The law wants a plate on our welding carriage with maker's data, supply voltage, power and serial number, readable from standing height for the machine's life. Please design the blank that carries the text.

It goes on the flat top of a painted aluminium casting. Taking the free area's left front corner as datum, there are 95 mm across and 80 mm front to back before it meets the clutch's shield, the control panel, the gear cover or the casting's rounded edge. A hand lever swings nearby, about 10 mm above the surface, and gloved hands brush over the area.

There is no load on it. It gets warm from the arc, and is wiped with solvent. The casting below is closed and holds live parts, so I don't want extra holes in it. 300 a year.

With no load, the plate needs only to stay flat and legible. I use 1 mm aluminium sheet: stiff enough to lie flat, rustproof, and untouched by heat or solvent that would lift a printed film. The text must be engraved or etched into the metal, since ink on it would wipe off with the solvent too.

It measures 72 x 54 mm, which leaves a border all round in the 95 x 80 mm area and room for several lines of text. At 1 mm high it stays well under the lever.

Since the casting should get no more holes, the plate has none either and is glued down over its whole back. The corners are rounded to 2 mm so that gloves don't catch and lift them. Laser cutting suits 300 a year, because an outline this simple needs no tool.

The model, in build123d:

```python
"""Rating plate. The origin is the middle of its glued underside, not the free area's corner; z points up."""

from build123d import *

RATING_PLATE = (72, 54, 1)


def outline(points, plane=Plane.XY):
    return Face(Wire.make_polygon([plane.from_local_coords(p) for p in points]))


def slab(x0, y0, x1, y1, r=0, plane=Plane.XY):
    face = outline([(x0, y0), (x1, y0), (x1, y1), (x0, y1)], plane)
    return face.fillet_2d(r, face.vertices()) if r else face


def centred(w, h, r=0, plane=Plane.XY):
    return slab(-w / 2, -h / 2, w / 2, h / 2, r, plane)


with BuildPart() as plate:
    extrude(centred(*RATING_PLATE[:2], 2), RATING_PLATE[2])

result = plate.part
```
